A tie link has to turn for years on the side of an easel's rear leg, and this pin holds it there. Measure from the outer face of the leg's left wall.

The leg is a square steel tube, 25 mm wide with a wall of only 1 mm, which must not be squeezed in. The left wall has an 8.3 mm hole and the right wall a 6.2 mm hole in line with it. Outside the left wall come a 1 mm nylon washer and the link, 3 mm thick with an 8.3 mm hole. The link needs about 0.5 mm of end play.

The link pulls across the pin with about 39 N. When the easel is folded, a neighbour may come within 7 mm of the left wall. The joint is never taken apart. Dry rooms, 20,000 a year.

Never taken apart, and with fixed end play: that suits a shoulder rivet better than a bolt, whose nut would have to be set by feel.

The 8 mm shoulder passes through the link, the washer and the left wall, and seats on the inside of the right wall round the 6.2 mm hole. Only the 6 mm tail goes through, and it is spun over outside to a low head 9 mm across. The force of setting runs along the shoulder into that one wall, so the tube isn't squeezed.

The shoulder's length sets the play: 24 mm to the right wall's inner face, 1 for the washer, 3 for the link and 0.5 free make 28.5 mm. The head is 13 mm across and 2 mm high, and ends 6.5 mm from the left wall, inside the 7 allowed.

The rivet is cold headed from C10C steel, which is soft enough to spin over, and zinc plated.

CAD program (CadQuery, mm):

```python
"""Leg rivet, drawn as set. Its shoulder bears inside the tube's right wall, so that setting it can't squeeze the tube.

z = 0 is the inner face of the right wall, and z runs to the left: the outer face of the left wall is at z = 24.
"""

import cadquery as cq

TUBE = 25
TUBE_WALL = 1
PIN = 8
END_PLAY = 0.5
RIVET_HEAD, RIVET_K, RIVET_R = 13, 2, 0.5  # head, its height and its edge
TAIL = 6
SET_D = 9
SET_K = 1.3
THIN = 1
LINK_T = 3
LUG_SHOULDER = THIN + LINK_T + END_PLAY
LEG_SHOULDER = TUBE - TUBE_WALL + LUG_SHOULDER
shoulder = LEG_SHOULDER
tail = TUBE_WALL
is_set = True

pin = (
    cq.Workplane("XY", origin=(0, 0, shoulder))
    .circle(RIVET_HEAD / 2)
    .extrude(RIVET_K)
    .faces(">Z")
    .edges()
    .fillet(RIVET_R)
)
pin = pin.union(cq.Workplane("XY").circle(PIN / 2).extrude(shoulder))
pin = pin.union(cq.Workplane("XY").circle(TAIL / 2).extrude(-tail))
if is_set:
    set_head = (
        cq.Workplane("XY", origin=(0, 0, -tail))
        .circle(SET_D / 2)
        .extrude(-SET_K)
        .faces("<Z")
        .edges()
        .fillet(0.9 * SET_K)
    )
    pin = pin.union(set_head)

result = pin
```
